When a steel cabinet door shuts, its lower corner needs something quiet to land on. The part plugs by hand into a 5 mm hole in the door's rear rim, which is 0.8 mm sheet with about 0.07 mm of paint on each face. The rim is 12 mm wide and the hole's centre is 7 mm from its outer edge.

With the door shut, the painted edge of the cabinet's floor stands 5.3 mm from the rim, measured steel to steel, and that is where the door must stop. Behind the rim there are 16 mm of free depth. It mustn't fall out over years of shutting or mark the paint. Each cabinet has two, which makes 40,000 a year.

It has to be soft enough to cushion and to squeeze through its hole, so I mould it in TPU.

The head is 9 mm across, which stays on the 12 mm rim, and 5.3 mm high to fill the gap. The paint on both faces takes about 0.14 mm of that gap, but it doesn't press the head: the door is free to swing, and rests that much further out. Only a magnet at the door's upper corner holds it shut, so the bumper cushions the door but can't by itself keep it from rattling. The head tapers toward the front.

The stem is 5 mm long. Behind the sheet it swells by 0.4 mm all round into a barb, and the neck leaves 0.15 mm for the paint. A 2 mm bore runs up the middle from the stem's end, so the barb can fold inward as it is pushed in. The bore stops 2 mm short of the front, leaving a solid face to land on. Because the material is soft, the barb strips out of a plain mould without slides.

CAD program (OpenSCAD, mm):

```openscad
// Bumper.

$fn = 96;

DEPTH = 350;
THICK = 0.8;
PROUD = 1;
SIDE_Y = DEPTH / 2 - PROUD;
POST = 17.5; // the cabinet's corner post, square
LIP_Y = SIDE_Y - POST;
LEG = 15;
FRAME_Y = LIP_Y + THICK + LEG / 2; // from the cabinet's middle to the middle of its legs
SHELF_D = 298;
DOOR_Y = FRAME_Y + LEG / 2;
DOOR_T = 18;
STEM_L = 5;
BARB = 0.4;
BUMPER_D = 9;
BUMPER_HOLE = 5;
BUMPER_BORE = 2;
DOOR_REAR = DOOR_T - DOOR_Y;
BUMPER_H = -SHELF_D / 2 - DOOR_REAR;

// A profile of (r, z) turned about z.
module turned(profile) {
    rotate_extrude()
        polygon(profile);
}

// Outline of a stem that snaps into a hole d in sheet t, with room for its coat.
function barbed(d, t) =
    let (r = d / 2, grip = t + 0.15)
    [
        [r - BARB, -STEM_L],
        [r + BARB, -grip - BARB],
        [r + BARB, -grip],
        [r, -grip],
        [r, 0]
    ];

turned([
    [0, BUMPER_H - 2],
    [BUMPER_BORE / 2 - 0.1, BUMPER_H - 2],
    [BUMPER_BORE / 2, -STEM_L],
    each barbed(BUMPER_HOLE, THICK),
    [BUMPER_D / 2, 0],
    [BUMPER_D / 2, 1.5],
    [BUMPER_D / 2 - 1.5, BUMPER_H],
    [0, BUMPER_H]
]);
```
